Beside a tractor's cab lies an open deck, and this part closes the deck's front, behind a plastic cowl. Measured outward from the cab frame's side and up from the top of the deck's front cross tube, the deck is 1,020 mm wide. The cowl's top lies 195 mm up, on a 40 mm ledge tube that runs in front of the part with its top at 189 mm. The cab's own front skin, 1.9 mm thick, ends 25 mm inside the frame's side and should meet the part flush. The part sees rain and spray, but carries little beyond its own weight. Thirty are needed a year.

This is a cover, so it takes the same 1.9 mm sheet as the cab's skin and lies flush with it. DC01 is laser-cut flat, welded to the cross tube and the ledge tube, and painted with the cab.

The sheet is 1,045 mm wide: the deck's full width, plus 25 mm across the cab's corner post to the skin's edge. Its lower edge laps 15 mm over the cross tube, enough for a weld. The top edge is 193 mm up, 2 mm under the cowl's top, so it does not show above it along most of the deck. At the outer end the cowl leans in and is rounded to 30 mm, and there a square corner would show over the sheet's last 34 mm. So this corner is rounded to 30 mm too; up to 15 mm of sheet still shows beside the cowl, but without a sharp point.

At the cab the sheet climbs to 353 mm. A 130 mm radius leads the edge from the cowl's level up into the corner post, which avoids a sharp inner corner where a fatigue crack could start.

CAD program (CadQuery, mm):

```python
"""Deck front.

X points to the tractor's left from its middle, Y to the rear, and Z up from the ground.
The cab frame's side is at X -210; the cross tube's front is at Y 0 and its top at Z 1375.
"""

import cadquery as cq

T2 = 1.9
POST_BOX = (80, 80, 6, 12)
CAB_X = (-210, 1230)
DECK_X = -1230
HALF_POST, SKIN_LAP, SKIN_LOW = POST_BOX[0] / 2, 15, 1360
HOOP_X = (CAB_X[1] - HALF_POST, CAB_X[0] + HALF_POST)
COWL_Z = (1300, 1570)
COWL_R = 30  # the cowl's edges, and the sheet's outer corner that shows beside them
COWL_BLEND = (130, 160)  # from the cowl's top up into the cab's right corner

SKIN_X = (HOOP_X[1] - SKIN_LAP, HOOP_X[0] + SKIN_LAP)

(wide, high), top = COWL_BLEND, COWL_Z[1] - 2
blend = [(SKIN_X[0], top + high), (CAB_X[0], top + high), (CAB_X[0] - 25, top), (DECK_X, top)]

result = (
    cq.Workplane("XZ")
    .polyline([(DECK_X, SKIN_LOW), (SKIN_X[0], SKIN_LOW), *blend])
    .close()
    .extrude(T2)
    .edges("|Y")
    .edges(cq.selectors.NearestToPointSelector((CAB_X[0] - 25, -T2 / 2, top)))
    .fillet(wide)
    .edges("|Y")
    .edges(cq.selectors.NearestToPointSelector((DECK_X, -T2 / 2, top)))
    .fillet(COWL_R)
)
```
